A battery hatch weakens the 1.2 mm side panel of a small vehicle. This part stiffens the opening from behind and carries the hatch's hinges and catch.

Datum: middle of the opening's lower edge, on the panel's outer face.

- Opening: 126 wide, 154 high. Upright M4 weld studs behind the panel at ±80 mm, 36 and 167 mm up.
- Hatch: 123 mm wide, hinged 15 mm up and 12 mm in, on M4 shoulder screws; it needs 0.6 mm of play on each side. Its lower edge swings inward as it opens.
- Open hatch: two tabs, reaching 72 mm from the middle, press on this part's back 39 mm above the hinge, with up to 65 N each.
- Magnetic catch: hangs at the opening's top edge, M3 screws from below at ±17.5 mm, 9.4 mm in.
- 100 a year; wiped clean.

The frame surrounds the opening on three sides only. A bottom rail level with the opening's edge would stand in the way of the hatch's lower edge as it swings in.

It is an inverted U of 2 mm DC01, 180 × 179 mm, laser-cut, folded and powder coated. The uprights are 24 mm wide. Their inner edges stand 66.1 mm from the middle, so each open-hatch tab overlaps them by about 6 mm. Four 7 mm holes clear the flanges of the weld studs and let the frame be shifted until the hatch sits evenly.

Two lugs are folded inward from the uprights, with their faces 62.1 mm from the middle: half the hatch plus 0.6 mm. Each has a 4.2 mm hole for the hinge screw's thread.

A 50 mm shelf is folded in at the top, its underside level with the opening's edge. Two 4.2 mm holes take self-clinching M3 nuts for the catch.

The part in FreeCAD (millimetres):

```python
"""Hatch frame. Stiffens the opening, and carries the two hinge lugs and a shelf for the catch.

y is the height above the ground, with the opening's lower edge at y = 259. z = 0 is the panel's inner face, 1.2 in from the brief's datum, and z points inward."""

import FreeCAD as App
import Part
from FreeCAD import Vector

SHELL_T = 1.2
BRACKET_T = 2
CLINCH = {3: (4.2, 6.3, 1.5), 4: (5.4, 7.9, 2), 5: (6.4, 8.7, 2)}  # hole, body and height of a self-clinching nut
STUD_HOLE = 7  # clears the flange of an ISO 13918 weld stud M4, with room to set the piece
OPENING_W, OPENING_Z0, OPENING_Z1, HATCH_GAP = 126, 259, 413, 1.5
HATCH_T = 2
HINGE_Z = 274
HINGE_IN = 12
HINGE_PLAY = 0.6
LUG_HOLE = 4.2
FRAME_W, FRAME_Z1, FRAME_STUD_X, FRAME_STUD_Z = 180, 438, 80, (295, 426)
CATCH_PITCH, CATCH_IN = 35, 7.4  # screws of the magnetic catch


def fold(x, y, turn, length, t):
    """Makes a square bend to the sheet that lies from 0 to t, and gives it with the placement of its flange.

    The bend starts at (x, y) and leads along +y, turned by turn; it folds towards +z."""
    root = App.Placement(Vector(x, y, 0), App.Rotation(Vector(0, 0, 1), turn))
    section = Part.Face(Part.makePolygon([
        Vector(-length / 2, 0, 0),
        Vector(-length / 2, 0, t),
        Vector(length / 2, 0, t),
        Vector(length / 2, 0, 0),
        Vector(-length / 2, 0, 0),
    ]))
    bend = section.revolve(Vector(0, 0, 2 * t), Vector(1, 0, 0), 90)
    end = App.Placement(Vector(0, 2 * t, 2 * t), App.Rotation(Vector(1, 0, 0), 90))
    return bend.transformed(root.toMatrix()), root * end


def flange(placement, length, width, t, holes=(), d=0, corner=3):
    """Makes a plain flange with rounded corners after a bend."""
    plate = Part.makeBox(length, width, t, Vector(-length / 2, 0, 0))
    corners = [e for e in plate.Edges
               if abs(e.CenterOfMass.y - width) < 1e-6 and abs(abs(e.CenterOfMass.x) - length / 2) < 1e-6]
    plate = plate.makeFillet(corner, corners)
    for x, y in holes:
        plate = plate.cut(Part.makeCylinder(d / 2, t + 2, Vector(x, y, -1)))
    return plate.transformed(placement.toMatrix())


HATCH_W = OPENING_W - 2 * HATCH_GAP
FRAME_STUDS = [(k * FRAME_STUD_X, z) for z in FRAME_STUD_Z for k in (-1, 1)]

t = BRACKET_T
stile, rail = HATCH_W / 2 + HINGE_PLAY + 2 * t, OPENING_Z1 + 2 * t

points = [
    Vector(-FRAME_W / 2, OPENING_Z0, 0),
    Vector(-stile, OPENING_Z0, 0),
    Vector(-stile, rail, 0),
    Vector(stile, rail, 0),
    Vector(stile, OPENING_Z0, 0),
    Vector(FRAME_W / 2, OPENING_Z0, 0),
    Vector(FRAME_W / 2, FRAME_Z1, 0),
    Vector(-FRAME_W / 2, FRAME_Z1, 0),
]
frame = Part.Face(Part.makePolygon(points + points[:1])).extrude(Vector(0, 0, t))
frame = frame.makeFillet(2, [e for e in frame.Edges if e.BoundBox.ZLength > t / 2])
for x, y in FRAME_STUDS:
    frame = frame.cut(Part.makeCylinder(STUD_HOLE / 2, t + 2, Vector(x, y, -1)))

pieces = []
for side in (-1, 1):
    bend, end = fold(side * stile, HINGE_Z, 90 * side, 22, t)
    pieces += [bend, flange(end, 22, 15, t, [(0, HINGE_IN - SHELL_T - 2 * t)], LUG_HOLE, 6)]
bend, end = fold(0, rail, 180, 50, t)
catch_holes = [(k * CATCH_PITCH / 2, HATCH_T + CATCH_IN - SHELL_T - 2 * t) for k in (-1, 1)]
pieces += [bend, flange(end, 50, 12, t, catch_holes, CLINCH[3][0])]

result = frame.multiFuse(pieces).removeSplitter()
Part.show(result)
```
